- Fixed ring gear at the foot of a medical X-ray stand. A motor on the turning arm walks its pinion round it.
- Datum: top face of the floor bearing's fixed outer ring, z = 0 and up.
- Bearing: outer ring 380 mm across, with sixteen M12 clearance holes on a 350 mm circle, counterbored 20 mm wide and 13 mm deep from the datum. Its inner ring, 297 mm across, turns flush with the datum.
- Pinion: module 3, 20 teeth, from z = -5 to 27. It gives 140 N m, and 213 N m at peaks; the axis needs 960 N m. An eccentric sleeve under its drive sets the mesh, by 0.4 mm each way.
- A tooth sensor looks down from z = 23. The arm passes at z = 31.
- Indoors, under a cover, lightly greased.
- 300 a year.

The axis needs 960 / 140 = 6.9 times the pinion's torque, so at least 138 teeth. I take 140, a clean 7:1. That leaves 16 mm of metal between the tooth roots and the recess that centres the gear.

Peak tooth force is 213 / 0.03 = 7.1 kN. Over a 25 mm face, root bending is about 7,100 / (25 x 3 x 0.44) = 215 MPa, which suits 42CrMo4. The ring is turned, hobbed and drilled.

A 3 mm deep recess, 380.25 mm wide, drops over the bearing's outer ring and centres the gear. Its play can leave the gear 0.125 mm off centre. That takes 2 x 0.125 x tan 20° = 0.09 mm of backlash, and the two teeth in mesh have 0.06 mm, so the sleeve must be set at the tightest tooth. The gear shares the bearing's own sixteen screws, so it needs no second bolt circle. Their heads sink 13 mm and stay below the top face, which ends at z = 22, 1 mm under the sensor. Nine millimetres of web remain under each head. The web spans the bearing's counterbore, so it takes the screw's pull in shear: with 72 kN from a class 12.9 screw, 72,000 / (pi x 18 x 9) = 141 MPa, which 42CrMo4 bears. The 320 mm bore clears the turning inner ring by 11.5 mm all round.

The part in FreeCAD (millimetres):

```python
"""Floor gear. Here z = 0 is its underside, 3 mm below the top face of the bearing's outer ring."""

import math
import FreeCAD as App
import Part
from FreeCAD import Vector

FLOOR_RING = (210, 380, 40, 297.3, 16, 240, 12, 350, 20, 13)
PILOT = 3
RING_FIT = 0.25
MODULE, BACKLASH = 3, 0.03  # taken off each tooth
FLOOR_TEETH = 140
GEAR_WIDTH = 25
CLEARANCE = {3: 3.4, 4: 4.5, 5: 5.5, 6: 6.6, 8: 9, 10: 11, 12: 13.5}
CAP_HEAD = {3: 5.5, 4: 7, 5: 8.5, 6: 10, 8: 13, 10: 16, 12: 18}


def polar(radius, degrees, z=0):
    return Vector(radius * math.cos(math.radians(degrees)), radius * math.sin(math.radians(degrees)), z)


def circle_of(z, d, count, start=0):
    return [polar(d / 2, start + 360 * k / count, z) for k in range(count)]


def drill(part, seats, d, depth):
    """Holes down to depth under each seat."""
    return part.cut([Part.makeCylinder(d / 2, depth, s - Vector(0, 0, depth)) for s in seats])


def tooth(module, teeth, angle):
    """The edges of one involute tooth and the gap after it, about that angle. The hob's root radius is left out"""
    pitch = module * teeth / 2
    base, tip, root = pitch * math.cos(math.radians(20)), pitch + module, pitch - 1.25 * module
    involute = lambda r: math.tan(math.acos(base / r)) - math.acos(base / r)
    half = lambda r: math.degrees((math.pi * module / 2 - BACKLASH) / (2 * pitch) + involute(pitch) - involute(r))
    flank = (root, (root + tip) / 2, tip)
    right = [polar(r, angle - half(r)) for r in flank]
    left = [polar(r, angle + half(r)) for r in reversed(flank)]
    following = polar(root, angle + 360 / teeth - half(root))
    return [
        Part.Arc(*right).toShape(),
        Part.LineSegment(right[-1], left[0]).toShape(),
        Part.Arc(*left).toShape(),
        Part.LineSegment(left[-1], following).toShape(),
    ]


def gear_face(module, teeth):
    return Part.Face(Part.Wire([edge for k in range(teeth) for edge in tooth(module, teeth, 360 * k / teeth)]))


teeth = FLOOR_TEETH
ring = FLOOR_RING
bore = 320
sink = 13
start = 0

gear = gear_face(MODULE, teeth).extrude(Vector(0, 0, GEAR_WIDTH))
gear = gear.cut(Part.makeCylinder(bore / 2, GEAR_WIDTH))
gear = gear.cut(Part.makeCylinder((ring[1] + RING_FIT) / 2, PILOT))
bolts = circle_of(GEAR_WIDTH, ring[7], ring[4], start)
gear = drill(gear, bolts, CLEARANCE[ring[6]], GEAR_WIDTH)
gear = drill(gear, bolts, CAP_HEAD[ring[6]] + 1.5, sink)

result = gear
Part.show(result)
```
